- Top half of a palm-sized quadcopter's body. It gives the four folding arms their pivots and stops.
- Datum: craft's centre on the ground, nose to -y, z up, mm.
- Lower shell: seam z = 11; 3.1 sockets at (±16.3, ±21.4), floors z = 8.7; 1.4 x 5 screws, heads seated at z = 7.7.
- Nose: camera housing 11.4 wide, top z = 13.1; lamp window 11 wide, sill z = 15.75.
- Arms: 3.1 eyes up to z = 15, beam 6.3 wide with its top at 13.8. Open, they splay 34 degrees from the cross line; they fold 90 degrees to nose or tail.
- Battery case: enters at the tail, 22.4 wide, top z = 12.75. Its latch needs a wall to catch at y = 25.5.
- Circuit board: top z = 14.8, to be held down at x = ±12, y = 16. Its tail lamp, at (0, 20.3), shines out to the rear.
- Top cover: seat z = 17.7; 1.25 pegs at (5, -20.4), (-6.4, -14.5), (0, 15.3); 2.4 wide hooks at (±9, 2.3), (-1.6, -20.4), which catch under z = 16.6.
- Button at (-3.7, -9.7): flange 7.5 across, underside z = 17.4, travel 0.13.
- No screw may show from above. 200,000 a year.

Moulded-in pivots save four loose pins, so the shell is injection-moulded ABS, drawn upwards from the seam.

Each post is 3.0 mm thick at z = 15 and tapers for draft. It ends at 8.7, on the lower ear. The screw from below reaches 4.0 mm into the post. The pilot hole runs on up to 17.5 and leaves 1.1 mm of plastic under the visible cap's top, as thick as the walls; a hole that ended at 16.6 would leave 2.0 mm, and the cap would sink. For the same reason all four caps are hollow all round their posts. The rear ones reach 3.3 mm out from the pivot along the open arm, which makes the hollow 0.8 mm wide at its narrowest. With 0.5 mm less reach only 0.3 mm would be left there, too thin for the mould's steel, and the outer half of the cap would have to be solid, 2.7 mm thick. A fine texture on the caps hides the faint mark that a post can still leave.

The windows in the ears follow the arm's side and top bevel at both ends of its swing, so their edges are the stops.

Two rails, 0.2 mm over the battery case, keep it off the board, with a ramp at the rear of each span. The tail wall is left whole from z = 12.95 to 14.7 for the latch. Small pads end 0.05 mm over the board's rear wings.

A ring with a 5.4 mm hole lies 0.3 mm under the button's flange: room for the travel, too small for the button to fall through.

CAD program (build123d, mm):

```python
"""Upper shell."""

import math
from functools import cache
from build123d import *

PIVOT_X, PIVOT_Y = 16.3, 21.4
ARM_ANGLE = 34
CORNERS = {"front left": (-1, -1), "front right": (1, -1), "rear left": (-1, 1), "rear right": (1, 1)}
WALL, THIN_WALL = 1.1, 1.06
DRAFT, RIB_DRAFT, NOTCH_DRAFT = 2, 0.6, 2.2
PLAY = 0.1
PEG_D = 1.4
PILOT_D = 1.1
FLOOR = 3.7
SEAM = 11
BEVEL = 15.7
DECK = 17
CEILING = DECK - WALL
REVEAL = 0.1  # shadow line between the shells
BEVEL_SLOPE, BEVEL_TOP = 0.9, 18.7
NOSE_Y, TAIL_Y, WAIST = -27.2, 26.7, 13.2
NOSE_BOW, TAIL_BOW, WAIST_BOW = 80, 20, 150
FRONT_EAR, REAR_EAR = (PIVOT_X, -PIVOT_Y, 5), (15.8, 21, 5.45)
BODY_SIDE = [(7.6, -25.92, 1), (10.7, -24.4, -1.3), FRONT_EAR, (17.9, -11.4, -5), (WAIST - WAIST_BOW, 0, WAIST_BOW),
             (15.8, 12.4, -3), REAR_EAR, (9.3, 31, -5.6)]
BELLY_FRONT = -23.6
ROOF = [(-28, 17.4, 7.6, 17.25, 10.3), (-21, 18.4, 8.2, 17.9, 11), (-14, 19.2, 9, 18.4, 12.4), (-7, 19.7, 9.4, 18.6, 14),
        (0, 19.9, 9.4, 18.7, 14.5), (7, 19.8, 8.9, 18.7, 14), (14, 19.5, 7.2, 18.7, 12.4), (21, 19, 4.6, 18.7, 10),
        (28, 18.4, 2.6, 18.3, 7.5)]
FAR = 32  # beyond every shell
POST_D = 3.0
POST_END = 8.7
POST_PILOT_END = 17.5  # one wall's thickness under the cap's top
CAM_TOP = 15
CAPS = {-1: (8.6, 6.8, 0.6), 1: (9.9, 7.2, 1.65)}  # front and rear: length, width, shift towards the body
CAP_TOP, CAP_WALL = 18.6, 0.95
SPINE_PLAN = [(4.3, -19.6, 3.9), (-58.5, -6, 68), (0, 24.2, 2.3), (58.5, -6, 68), (-6.8, -14.2, 2.3)]
SPINE_SEAT = 17.7
LEDGE = 1.6
OPENING_END = 13.6
SPINE_PEGS, PEG_END = [(5, -20.4), (-6.4, -14.5), (0, 15.3)], SPINE_SEAT - WALL
SPINE_HOOKS = [(9, 2.3, 7), (-9, 2.3, 173), (-1.6, -20.4, -123.4)]
HOOK_WIDTH = 2.4
BUTTON_AT = (-3.7, -9.7)
BUTTON_FLANGE_D = 7.5
CRADLE_D, CRADLE_HOLE_D, CRADLE_BOTTOM, CRADLE_TOP = 9.6, 5.4, 16.15, 17.1  # ring of the upper shell that keeps the button in
NOSE_LIGHT_HALF = 5.5
NOSE_LIGHT_BACK = -24.75
NOSE_LIGHT_SILL = 15.75
LIGHT_TONGUE_END = 11.9
LIGHT_RIB_WIDTH, LIGHT_RIB_DEPTH, LIGHT_RIB_END = 0.95, 1.4, 14
TAIL_NOTCH_HALF = 3.15
TAIL_NOTCH_Y = 21
TAIL_NOTCH_Z = 14.7
PLINTH_HALF = 5.7
PLINTH_TOP = 13.1
ARM_HALF = 3.15
ARM_TOP = 13.8
ARM_BEVEL = 0.65
CASE_HALF = 11.2
CASE_TOP = 12.75
CASE_CORNER_Y = 21.8
CASE_BILGE = 2.2  # the lower edges of case and bay are round, so that the mouth takes the case one way only
BAY_PLAY, LEAD_IN = 0.2, 20  # degrees of every ramp that the case meets
RAIL_X, RAIL_WIDTH, RAIL_SPANS, RAIL_RAMP = 9.85, 0.9, [(-11, 14.4), (20.4, 23)], 0.7  # over the lid; the board's wings pass between the spans
BOARD_Z, BOARD_THICKNESS = 14, 0.8
BOARD_TOP = BOARD_Z + BOARD_THICKNESS
BOARD_REST = (11.4, 12.5, 15.2, 16.5)  # pads over the board's rear wings: x from and to, y from and to


def lean(height, angle=DRAFT):
    return abs(height) * math.tan(math.radians(angle))


def both_sides(side):
    """A plan's right side and its mirror image, anticlockwise."""
    return [*side, *((-x, *rest) for x, *rest in reversed(side))]


BODY_PLAN = [(0, NOSE_Y + NOSE_BOW, NOSE_BOW), *BODY_SIDE, (0, TAIL_Y - TAIL_BOW, TAIL_BOW), *both_sides(BODY_SIDE)[len(BODY_SIDE):]]


def plan(circles, z, inset=0.0, least=0.3):
    """Arcs joined by their tangents, drawn in by inset. A corner that would vanish keeps the least radius and moves inward."""
    def normal(a, b):
        span = Vector(b[0] - a[0], b[1] - a[1])
        along, sine = span.normalized(), (a[2] - b[2]) / span.length
        return along * sine + Vector(along.Y, -along.X) * math.sqrt(1 - sine * sine)

    normals = [normal(a, b) for a, b in zip(circles, [*circles[1:], circles[0]])]
    arcs = []
    for (x, y, radius), before, after in zip(circles, [normals[-1], *normals], normals):
        way = math.copysign(1, radius)
        turn = (way * math.degrees(math.atan2(before.cross(after).Z, before.dot(after)))) % 360
        middle, centre, r = before.rotate(Axis.Z, way * turn / 2), Vector(x, y, z), radius - inset
        if radius > 0 and r < least:
            centre, r = centre - middle * ((least - r) / math.cos(math.radians(turn / 2))), least
        arcs.append([centre + n * r for n in (before, middle, after)])
    edges = []
    for arc, following in zip(arcs, [*arcs[1:], arcs[0]]):
        edges += [Edge.make_three_point_arc(*arc), Edge.make_line(arc[2], following[0])]
    return Face(Wire(edges))


def polygon(points, plane=Plane.XY):
    return plane * Face(Wire.make_polygon([Vector(*p) for p in points]))


def oblong(x0, x1, y0, y1, z, inset=0.0, r=0.0):
    x0, x1, y0, y1 = min(x0, x1), max(x0, x1), min(y0, y1), max(y0, y1)
    if r:
        return plan([(x1 - r, y0 + r, r), (x1 - r, y1 - r, r), (x0 + r, y1 - r, r), (x0 + r, y0 + r, r)], z, inset, 0.1)
    return polygon([(x0 + inset, y0 + inset, z), (x1 - inset, y0 + inset, z), (x1 - inset, y1 - inset, z), (x0 + inset, y1 - inset, z)])


def block(x0, x1, y0, y1, root, tip, draft=RIB_DRAFT, r=0.0):
    """The two ends of a drafted block that narrows from the height root to the height tip."""
    return [oblong(x0, x1, y0, y1, root, 0, r), oblong(x0, x1, y0, y1, tip, lean(tip - root, draft), r)]


def disc(d, z, at=(0, 0)):
    return Face(Wire.make_circle(d / 2, Plane((*at, z))))


def pin(d, root, tip, at=(0, 0), draft=RIB_DRAFT):
    """The two ends of a drafted pin of diameter d at its root."""
    return [disc(d, root, at), disc(d - 2 * lean(tip - root, draft), tip, at)]


def plans(circles, levels, inset=0.0):
    """One plan at each level (height, step inward)."""
    return [plan(circles, z, step + inset) for z, step in levels]


def arm_angle(corner):
    sx, sy = CORNERS[corner]
    return sy * (ARM_ANGLE if sx > 0 else 180 - ARM_ANGLE)


def fold_way(corner):
    return math.prod(CORNERS[corner])


def pivot(corner):
    sx, sy = CORNERS[corner]
    return Pos(sx * PIVOT_X, sy * PIVOT_Y) * Rot(0, 0, arm_angle(corner))


PIVOTS = [pivot(corner) for corner in CORNERS]


def arm_window(corner, root, tip):
    """Sections of the room that an arm sweeps. Its two edges follow the arm's side and top bevel, and are the arm's stops."""
    way, ends, knee = fold_way(corner), [], ARM_TOP - ARM_BEVEL
    for z in (root, knee, tip) if tip > knee else (root, tip):
        half = ARM_HALF + 0.02 - lean(z - SEAM, NOTCH_DRAFT) * (-1 if z == root else 1) - max(0, z - knee - PLAY / 2)
        reach = 9 - lean(z - root, 3)
        points = [(0, -half), (reach, -half), (reach, reach), (-half, reach), (-half, 0)]
        ends.append(pivot(corner) * polygon([(x, way * y, z) for x, y in points[::way]]))
    return ends


def cap_outline(end, z, inset=0.0):
    length, width, shift = CAPS[end]
    r, half = width / 2, (length - width) / 2
    return plan([(half - shift, 0, r), (-half - shift, 0, r)], z, inset)


@cache
def roof(rise=0.0):
    """All that lies under the crowned roof, raised by rise."""
    sections = []
    for y, crown, half, shoulder, foot in ROOF:
        def at(x, z):
            return Vector(x, y, z + rise)
        run, slope = (foot - half) / 3, 2 * (crown - shoulder) / half
        blend = [(half, shoulder), (half + run, shoulder - slope * run), (foot - run, DECK), (foot, DECK)]
        sections.append(Wire([
            Edge.make_bezier(at(-half, shoulder), at(0, 2 * crown - shoulder), at(half, shoulder)),
            Edge.make_bezier(*(at(x, z) for x, z in blend)),
            *Wire.make_polygon([at(foot, DECK), at(FAR, DECK), at(FAR, 0), at(-FAR, 0), at(-FAR, DECK), at(-foot, DECK)], close=False).edges(),
            Edge.make_bezier(*(at(-x, z) for x, z in reversed(blend)))]))
    return Solid.make_loft(sections)


@cache
def upper_body(wall=0.0):
    """The outside of the upper shell, or the room inside a wall of that thickness."""
    bevel = BEVEL - 0.4 * wall
    top = lean(bevel - SEAM) + BEVEL_SLOPE * (BEVEL_TOP - BEVEL)
    levels = [(SEAM - 1, -lean(1)) if wall else (SEAM + REVEAL, 0), (bevel, lean(bevel - SEAM)), (BEVEL_TOP - 0.4 * wall, top), (22, top + 0.2)]
    with BuildPart() as body:
        loft(plans(BODY_PLAN, levels, wall), ruled=True)
        add(roof(-wall), mode=Mode.INTERSECT)
        if wall:  # the ledge that carries the spine
            ledge = SPINE_SEAT - wall
            loft(plans(SPINE_PLAN, [(ledge, -0.9 * wall), (21, -0.9 * wall - 0.3)]), ruled=True, mode=Mode.SUBTRACT)
    return body.part


def camera_notch(root, tip):
    more = lean(tip - root, NOTCH_DRAFT)
    half = PLINTH_HALF + PLAY / 2 + more
    return block(-half, half, -FAR + 2, BELLY_FRONT - PLAY / 2 + more, root, tip, NOTCH_DRAFT)


def bay_mouth(root, tip):
    half = CASE_HALF + BAY_PLAY + lean(max(tip, FLOOR + CASE_BILGE) - root, 3)
    return block(-half, half, CASE_CORNER_Y - 1, FAR - 2.5, root, tip, 3)


def cap_rooms():
    """The hollows under the caps, all round the posts."""
    rooms = []
    for place, (_, end) in zip(PIVOTS, CORNERS.values()):
        with BuildPart() as room:
            loft([cap_outline(end, CEILING - 0.5, CAP_WALL - 0.03), cap_outline(end, CAP_TOP - WALL, CAP_WALL + 0.02)], ruled=True)
        rooms.append(place * room.part)
    return rooms


def hook_places():
    return [Pos(x, y) * Rot(0, 0, angle) for x, y, angle in SPINE_HOOKS]


def hook_slots():
    half = HOOK_WIDTH / 2 + 0.2
    return [[place * oblong(-LEDGE - 0.5, -0.04, -half, half, z) for z in (PEG_END, SPINE_SEAT + 0.5)] for place in hook_places()]


def bay_rails():
    """Two rails keep the battery off the board, with a ramp at the rear of each span"""
    under, ramp = CASE_TOP + BAY_PLAY, lean(RAIL_RAMP, 90 - LEAD_IN)
    with BuildPart() as rail:
        for front, rear in RAIL_SPANS:
            loft(block(RAIL_X, RAIL_X + RAIL_WIDTH, front, rear, under, BEVEL_TOP, -RIB_DRAFT), ruled=True)
            extrude(polygon([(rear - ramp, under), (rear + 0.1, under), (rear + 0.1, under + RAIL_RAMP)], Plane.YZ), amount=FAR, mode=Mode.SUBTRACT)
        mirror(about=Plane.YZ)
        add(upper_body(WALL * 0.7), mode=Mode.INTERSECT)
    return rail.part


def button_pocket():
    return pin(BUTTON_FLANGE_D + 0.6, CRADLE_TOP, SPINE_SEAT + 1, BUTTON_AT, -1)


def spine_opening():
    with BuildPart() as opening:
        loft(plans(SPINE_PLAN, [(PEG_END, LEDGE + 0.1), (SPINE_SEAT + 1, LEDGE)]), ruled=True)
        split(bisect_by=Plane.XZ.offset(-OPENING_END))
    return opening.part


def light_pockets():
    """The nose window's opening and the way of its skirt; the notch between the tail's horns."""
    nose = NOSE_LIGHT_HALF + 0.05
    return [block(-nose, nose, -FAR + 2, NOSE_LIGHT_BACK + 0.05, NOSE_LIGHT_SILL, 20, -1),
            block(-nose, nose, NOSE_LIGHT_BACK - THIN_WALL - 0.05, NOSE_LIGHT_BACK + 0.05, LIGHT_TONGUE_END, NOSE_LIGHT_SILL, 0),
            block(-TAIL_NOTCH_HALF, TAIL_NOTCH_HALF, TAIL_NOTCH_Y, FAR - 2, TAIL_NOTCH_Z, 20, -1)]


with BuildPart() as post:  # the arm turns on it; its deep pilot hole thins it towards the cap
    loft(pin(POST_D + 2 * lean(CAP_TOP - 0.5 - CAM_TOP, RIB_DRAFT), CAP_TOP - 0.5, POST_END), ruled=True)
    chamfer(post.edges().sort_by(Axis.Z)[0], 0.35)
with BuildPart() as shell:
    add(upper_body())
    for place, (_, end) in zip(PIVOTS, CORNERS.values()):
        loft([place * cap_outline(end, z, inset) for z, inset in ((DECK - 0.5, -0.02), (CAP_TOP - 0.2, 0.05), (CAP_TOP, 0.25))], ruled=True)
    add([upper_body(WALL), *cap_rooms()], mode=Mode.SUBTRACT)
    for corner in CORNERS:
        loft(arm_window(corner, SEAM - 1, ARM_TOP + PLAY), ruled=True, mode=Mode.SUBTRACT)
    loft(camera_notch(SEAM - 1, PLINTH_TOP + PLAY), ruled=True, mode=Mode.SUBTRACT)
    loft(bay_mouth(SEAM - 1, CASE_TOP + BAY_PLAY), ruled=True, mode=Mode.SUBTRACT)
    add(bay_rails())
    # recess of the spine, with an opening over the board
    loft(plans(SPINE_PLAN, [(SPINE_SEAT, 0), (21, -0.15)]), ruled=True, mode=Mode.SUBTRACT)
    add(spine_opening(), mode=Mode.SUBTRACT)
    for at in SPINE_PEGS:
        extrude(disc(PEG_D + 2 * WALL, PEG_END, at), amount=SPINE_SEAT - PEG_END)
    extrude(disc(CRADLE_D, CRADLE_BOTTOM, BUTTON_AT), amount=CRADLE_TOP - CRADLE_BOTTOM)
    extrude(oblong(BUTTON_AT[0] - CRADLE_D / 2, BUTTON_AT[0], SPINE_PEGS[1][1], BUTTON_AT[1], PEG_END), amount=CRADLE_TOP - PEG_END)
    extrude(disc(CRADLE_HOLE_D, CRADLE_BOTTOM, BUTTON_AT), amount=CRADLE_TOP - CRADLE_BOTTOM, mode=Mode.SUBTRACT)
    for at in SPINE_PEGS:
        extrude(disc(PEG_D, PEG_END, at), amount=SPINE_SEAT - PEG_END, mode=Mode.SUBTRACT)
    for side in (-1, 1):
        loft(block(side * (NOSE_LIGHT_HALF - LIGHT_RIB_WIDTH), side * NOSE_LIGHT_HALF, NOSE_LIGHT_BACK, NOSE_LIGHT_BACK + LIGHT_RIB_DEPTH, DECK + 0.1, LIGHT_RIB_END), ruled=True)
    for pocket in [button_pocket(), *light_pockets(), *hook_slots()]:
        loft(pocket, ruled=True, mode=Mode.SUBTRACT)
    with Locations(*PIVOTS):
        add(post.part)
    for place in PIVOTS:
        extrude(place * disc(PILOT_D, POST_END), amount=POST_PILOT_END - POST_END, mode=Mode.SUBTRACT)
    # pads that keep the board down on its rests
    for side in (-1, 1):
        loft(block(side * BOARD_REST[0], side * BOARD_REST[1], *BOARD_REST[2:], CEILING + 0.75, BOARD_TOP + 0.05), ruled=True)

result = shell.part
```
